- Joins the two earth fingers of a busway plug-in unit to each other and to its steel box, and holds them in place while they are pushed onto their bars.
- Datum: x and z from the middle of the box, y from the box floor's outer face, positive inward (mm).
- Box floor: painted steel, inner face y 1.5. Two M5 screws come up through it at x -109, z 11 and -14.
- Earth fingers: flat backs at z 17.5, M5 bolts at x -79 and -31, y 21.
- Plastic finger housing: starts at x -101 and is 10.5 high.
- Live phase finger: its nearest edge is x -88, and its bolt head reaches z -1.8. Keep 12.7 away.
- Fault path: must conduct at least as well as the 10 AWG copper earth wire (5.3 mm²) bolted to it.
- Indoor; 2,000 a year.

Floor screws and finger bolts lie at right angles, so the strap is an L: a foot on the box's floor and an upright bar behind both fingers.

It is 3 mm brass, which is stiff enough to carry the fingers and still conducts. The tightest section is beside the foot's screw holes, (14 - 5.5) x 3 = 25.5 mm². At about 28% of copper's conductivity that equals 7 mm² of copper, more than the 5.3 mm² earth wire. Tin keeps the bolted faces from tarnishing.

On a painted floor the strap would not reliably earth the box, because the paint insulates the foot and the screws pass through clearance holes. The box's designer is therefore asked to mask the floor before painting, from x -117 to -101 and z -23 to 16.5. That reaches at least 1 mm past the foot's flat on every side, so that the foot is clamped on bare steel and the paint's edge can't hold it off.

The foot is 14 mm wide. It ends 1 mm short of the plastic housing and 14 mm from the live finger. The bar is 16 mm high and starts at y 13, so it clears the housing's top by 2.5 mm.

For 2,000 a year it is laser cut and bent, without a die. The holes are drilled after bending, because one foot hole ends only 0.75 mm from the bend and would be pulled oval.

The model, in OpenSCAD:

```openscad
// Earth strap.

$fn = 96;

SHEET = 1.5;
LEVER_T = 3;
CLEAR5 = 5.5;
EARTHS = [[-79, 16], [-31, 16]];
FINGER_BOLT_Y = 24;
EARTH_LEAD = 3;  // the earth fingers stand out further, to make first and break last
LOCATOR_SCREWS = [[-109, 11], [-109, -14]];
CONTACT_T = 1.5;
BEND_R = 3;  // inside the bend
eps = 0.1;

y = SHEET + LEVER_T / 2;
z = EARTHS[0][1] + CONTACT_T + LEVER_T / 2;
u = LOCATOR_SCREWS[0][0];
end = EARTHS[1][0] + 9;
bolt_y = FINGER_BOLT_Y - EARTH_LEAD;
y0 = bolt_y - 8;
y1 = bolt_y + 8;
bottom = -22;

// Points of a quarter circle about c, from angle a to angle b.
function arc(c, r, a, b) =
    let (n = $fn / 4)
    [for (i = [0 : n]) let (t = a + (b - a) * i / n) c + r * [cos(t), sin(t)]];

// The bent sheet, in (y, z).
module section() {
    c = [y + LEVER_T / 2 + BEND_R, z - LEVER_T / 2 - BEND_R];
    polygon(concat(
        [[y - LEVER_T / 2, bottom]],
        arc(c, BEND_R + LEVER_T, 180, 90),
        [[y1 + eps, z + LEVER_T / 2], [y1 + eps, z - LEVER_T / 2]],
        arc(c, BEND_R, 90, 180),
        [[y + LEVER_T / 2, bottom]]
    ));
}

// The outline facing the upright bar, in (x, y).
module plan() {
    polygon(concat(
        [[u - 7, 0], [u + 7, 0]],
        arc([u + 9, y0 - 2], 2, 180, 90),
        arc([end - 2, y0 + 2], 2, -90, 0),
        arc([end - 2, y1 - 2], 2, 0, 90),
        arc([u + 1, y1 - 8], 8, 90, 180)
    ));
}

difference() {
    intersection() {
        translate([u - 7 - eps, 0, 0])
            rotate([90, 0, 90])
                linear_extrude(end - u + 7 + 2 * eps) section();
        translate([0, 0, bottom - 1])
            linear_extrude(z + LEVER_T / 2 - bottom + 2) plan();
    }

    // earth bolts
    for (p = EARTHS)
        translate([p[0], bolt_y, z])
            cylinder(d = CLEAR5, h = LEVER_T + 2 * eps, center = true);

    // locator screws
    for (p = LOCATOR_SCREWS)
        translate([p[0], y, p[1]])
            rotate([90, 0, 0])
                cylinder(d = CLEAR5, h = LEVER_T + 2 * eps, center = true);
}
```
